In a 36 V motor, four brush guides and two live copper straps need an insulating carrier between them. Origin: the motor's axis; angles in one direction.

- Housing: bore 86 mm; the carrier rests on a ring 34 to 46 mm across and is held by two M3 screws at radius 20 mm, 0° and 180°.
- A 30 mm commutator turns inside it, and a 28 mm bearing must pass through.
- Guides at 45°, 135°, 225° and 315°, each on two 2 mm rivets at radius 33 mm, 13.6° either side.
- Four brush pigtails of 1.6 mm pass through at radius 33 mm, 27° beyond each guide.
- Four assembly wires of 1.2 mm pass at radius 30.6 mm, on the guides' centre lines.
- Leads are soldered behind it at 80° and 100°.
- 1.5 l/s of warm, dusty cooling air has to get past.
- Forty are needed a year.

Phenolic laminate insulates, stands the heat beside the brushes and doesn't creep under rivets as a soft plastic would. At 2 mm it is stiff enough for brush springs of a few newtons. It is routed and drilled from sheet; a laser would char the edges, and char conducts.

The disc is 85.7 mm across, so it drops into the housing with 0.15 mm all round. The 33 mm bore clears the commutator by 1.5 mm and lets the bearing through.

A full disc would block the air, so three notches, each 16 mm wide, are cut from the rim in to radius 25 mm. They lie at 6°, 186° and 276°, between the guides. The fourth gap, near 96°, stays solid because the leads come in behind it.

Rivet and pigtail holes are both 2.1 mm, so one drill does all twelve. The wire holes are 1.5 mm and the screw holes 3.4 mm.

The model, in CadQuery:

```python
"""Brush plate."""

import math
import cadquery as cq

M3_CLEAR = 3.4
COMMUTATOR_D = 30
BRUSH_ROOM_D = 86
POLE_ANGLES = (45, 135, 225, 315)  # magnets, north and south in turn, and brushes
BRUSH_PLATE_T = 2
BRUSH_PLATE_BORE = 33
BRUSH_PLATE_PCD = 40
AIR_NOTCH_W, AIR_NOTCH_ANGLE = 16, 51  # past each brush but the first, where the leads come in
BRUSH_W = 7
BRUSH_L = 17
BRUSH_BACK_R = math.sqrt(COMMUTATOR_D**2 - BRUSH_W**2) / 2 + BRUSH_L
PIGTAIL_R = BRUSH_BACK_R - 3
PIGTAIL_ANGLE = 27
BRUSH_LIFT = 2
KEEPER_HOLE = 1.5
KEEPER_R = PIGTAIL_R + BRUSH_LIFT
RIVET_HOLE = 2.1
RIVET_CIRCLE_R = 33
RIVET_PITCH = 15.5
RIVET_R = math.sqrt(RIVET_CIRCLE_R**2 - RIVET_PITCH**2 / 4)


def polar(radius, angle, x=0):
    return (x + radius * math.cos(math.radians(angle)), radius * math.sin(math.radians(angle)))


BRUSH_PLATE_HOLES = [polar(BRUSH_PLATE_PCD / 2, a) for a in (0, 180)]
KEEPER_HOLES = [polar(KEEPER_R, a) for a in POLE_ANGLES]
RIVET_ANGLE = math.degrees(math.atan(RIVET_PITCH / 2 / RIVET_R))


def rivet_holes(poles):
    return [polar(RIVET_CIRCLE_R, a + side * RIVET_ANGLE) for a in poles for side in (-1, 1)]


def pigtail_holes(poles):
    return [polar(RIVET_CIRCLE_R, a + PIGTAIL_ANGLE) for a in poles]


BRUSH_PLATE_D = BRUSH_ROOM_D - 0.3


def brush_plate_blank():
    blank = cq.Workplane("XY").circle(BRUSH_PLATE_D / 2).extrude(BRUSH_PLATE_T)
    for a in POLE_ANGLES[1:]:
        notch = (
            cq.Workplane("XY")
            .pushPoints([polar(RIVET_CIRCLE_R + AIR_NOTCH_W, a + AIR_NOTCH_ANGLE)])
            .slot2D(3 * AIR_NOTCH_W, AIR_NOTCH_W, a + AIR_NOTCH_ANGLE)
            .extrude(BRUSH_PLATE_T)
        )
        blank = blank.cut(notch)
    return blank


plate = (
    brush_plate_blank()
    .faces(">Z")
    .workplane(origin=(0, 0, 0))
    .hole(BRUSH_PLATE_BORE)
    .pushPoints(rivet_holes(POLE_ANGLES) + pigtail_holes(POLE_ANGLES))
    .hole(RIVET_HOLE)
    .pushPoints(KEEPER_HOLES)
    .hole(KEEPER_HOLE)
    .pushPoints(BRUSH_PLATE_HOLES)
    .hole(M3_CLEAR)
)

result = plate
```
